- Rear corner upright of a console's welded frame; one stands left, one right. 120 a year.
- Heights are from its foot, which stands on a flat plinth. The frame's top is at 1677.
- Rails are cut to meet its front and inner faces: 40 high, at 0 to 40, 726.5 to 766.5 and 1637 to 1677.
- A fan panel lies flat on its rear face, with M4 screws 12.5 mm in from the frame's outer side, at heights 340 and 580.
- Five cover brackets lie flat on the same face, with M4 screws 17 mm in from the outer side, at 75, 290, 630, 1130 and 1630.
- The inside of the post cannot be reached.
- Room for the section: 30 wide, 45 deep.
- Worst load: 1230 N downward, when a 250 kg cabinet rocks on two diagonal castors.
- Wiped with alcohol and water.

Stainless 304 tube, 25 × 40 × 2, is sawn to 1677 mm and drilled in a jig. It needs no coating against the wiping, and its smooth faces hold no dust.

Weight does not decide the section. At a pair of opposite holes about 209 mm² remain, so 1230 / 209 = 6 MPa. The 2 mm wall holds blind rivet nuts.

Those nuts are M4 with countersunk heads, as panel and brackets must lie flat. Each sits in a 6 mm hole countersunk to 9.

All seven holes are repeated on the opposite narrow face. Turned by 180° about its length, the same post then serves on the other side, and one drilling jig is enough. The spare holes face into the cabinet and miss the rails; the closest countersink ends 2.5 mm below the top rail.

CAD program (build123d, mm):

```python
"""Rear post. Drilled on both narrow faces, so that it serves on either side."""

from typing import NamedTuple
from build123d import *

UP = (0, 0, 1)
DOWN = (0, 0, -1)
RIGHT = (1, 0, 0)
FRONT = (0, -1, 0)
BACK = (0, 1, 0)
SIDES = (-1, 1)
HANGING = (Align.CENTER, Align.CENTER, Align.MAX)


def facing(way, origin=(0, 0, 0)):
    """A plane that looks along way; on an upright one, y points up."""
    return Plane(origin, x_dir=RIGHT if way[2] else (-way[1], way[0], 0), z_dir=way)


def at(x, y, z, way=UP):
    return Location(facing(way, (x, y, z)))


class Screws(NamedTuple):
    """Like screws, each placed by the face under its head."""
    standard: str
    d: float
    length: float
    places: list


PAN_HEAD = "ISO7045"
RIVET_NUT_NECK = 4
FLUSH_NUT_D = 6
FLUSH_HEAD_D = 9
WIDTH, DEPTH, HEIGHT = 600, 750, 1850
HALF, MIDDLE = WIDTH / 2, DEPTH / 2
SKIN = 1.5  # covers
PLINTH_TOP = 170
TUBE_W, TUBE_H, TUBE_T, TUBE_R = 25, 40, 2, 3
FRAME_OUT = HALF - SKIN
POST_X = FRAME_OUT - TUBE_W / 2
FRAME_TOP = HEIGHT - 2 * SKIN
TOP_RAIL_Z = FRAME_TOP - TUBE_H / 2
SCREEN_RAIL_Z = (1195, 1620)
FRONT_RAIL_FACE = TUBE_H - TUBE_W
FRONT_RAIL_Y = TUBE_H - TUBE_W / 2
REAR_POST_AT = [Pos(s * POST_X, DEPTH - TUBE_H / 2, PLINTH_TOP) * Rot(0, 0, 90 + 90 * s) for s in SIDES]
ROOF_SCREWS = Screws(PAN_HEAD, 4, 12, [at(s * POST_X, MIDDLE + k * 315, HEIGHT) for s in SIDES for k in (-1, 0, 1)])
ANGLE_Z = (245, 460, 800, 1300, 1800)
ANGLE_T = 3
ANGLE_SCREWS = Screws(PAN_HEAD, 4, 12, [at(s * 281.5, DEPTH + ANGLE_T, z, BACK) for s in SIDES for z in ANGLE_Z])
FRONT_SCREWS = Screws(PAN_HEAD, 4, 12, [at(s * 230, FRONT_RAIL_Y, HEIGHT) for s in SIDES])  # they keep the front from being lifted off
STOP_X = -229
STOP_Z = 1095
STOP_PLATE_T = 4  # bears a blow of the palm
STOP_AT = at(STOP_X, FRONT_RAIL_FACE - STOP_PLATE_T, STOP_Z, FRONT)
STOP_SCREWS = Screws(PAN_HEAD, 4, 12, [STOP_AT * Pos(s * 22, SCREEN_RAIL_Z[0] - STOP_Z) for s in SIDES])
DRIVE_X = -102
CRADLE_W = 146
CRADLE_SCREWS = Screws(PAN_HEAD, 4, 10, [at(DRIVE_X + s * (CRADLE_W / 2 + 11), FRONT_RAIL_Y, SCREEN_RAIL_Z[0] - TUBE_H / 2 - SKIN, DOWN) for s in SIDES])
PANEL_X = 211
PANEL_SCREWS = Screws(PAN_HEAD, 4, 10, [at(PANEL_X + s * 40, FRONT_RAIL_FACE - SKIN, z, FRONT) for s in SIDES for z in (SCREEN_RAIL_Z[1] - 6, TOP_RAIL_Z)])
FAN_PANEL_AT = Pos(0, DEPTH, 630)
FAN_PANEL_SCREWS = Screws(PAN_HEAD, 4, 10, [FAN_PANEL_AT * at(s * POST_X, SKIN, k * 120, BACK) for s in SIDES for k in SIDES])


def nuts_for(screws, hosts, grip, way=DOWN):
    """A nut so far under each head; the hosts share the screws in turn."""
    return [(hosts[k * len(hosts) // len(screws.places)], place * at(0, 0, -grip, way)) for k, place in enumerate(screws.places)]


def places_of(fittings):
    return [place for _, place in fittings.values()]


FLUSH_NUTS = dict(enumerate([
    *nuts_for(ROOF_SCREWS, ["Top rail-1", "Top rail-2"], 2 * SKIN, UP), *nuts_for(FAN_PANEL_SCREWS, ["Rear post-1", "Rear post-2"], SKIN, UP),
    *nuts_for(ANGLE_SCREWS, ["Rear post-1", "Rear post-2"], ANGLE_T, UP), *nuts_for(PANEL_SCREWS, ["Upper screen rail-1", "Head rail-1"] * 2, SKIN, UP),
    *nuts_for(STOP_SCREWS, ["Lower screen rail-1"], STOP_PLATE_T, UP), *nuts_for(CRADLE_SCREWS, ["Lower screen rail-1"], SKIN, UP),
    *nuts_for(FRONT_SCREWS, ["Head rail-1"], 2 * SKIN, UP)]))


def drill(piece, where, places, d, depth, sink=None):
    """Holes down from those of the product's places that meet the piece, which stands at where; sink is the width of a countersink."""
    room = piece.part.bounding_box()
    near = []
    for place in places:
        own = where.inverse() * place
        ends = own.position, (own * Pos(0, 0, -depth)).position
        if all(min(a, b) < high and max(a, b) > low for a, b, low, high in zip(*ends, room.min, room.max)):
            near.append(own)
    with Locations(*near):
        Cylinder(d / 2, depth, align=HANGING, mode=Mode.SUBTRACT)
        if sink:
            Cone(0, sink / 2, sink / 2, align=HANGING, mode=Mode.SUBTRACT)


def flush_seats(piece, where):
    drill(piece, where, places_of(FLUSH_NUTS), FLUSH_NUT_D, RIVET_NUT_NECK, FLUSH_HEAD_D)


def tube(plane, w, h, start, end):
    with BuildSketch(plane.offset(start)) as section:
        RectangleRounded(w, h, TUBE_R)
        RectangleRounded(w - 2 * TUBE_T, h - 2 * TUBE_T, TUBE_R - TUBE_T, mode=Mode.SUBTRACT)
    extrude(section.sketch, amount=end - start)


with BuildPart() as post:
    tube(Plane.XY, TUBE_W, TUBE_H, 0, FRAME_TOP - PLINTH_TOP)
    for where in REAR_POST_AT:
        flush_seats(post, where)

result = post.part
```
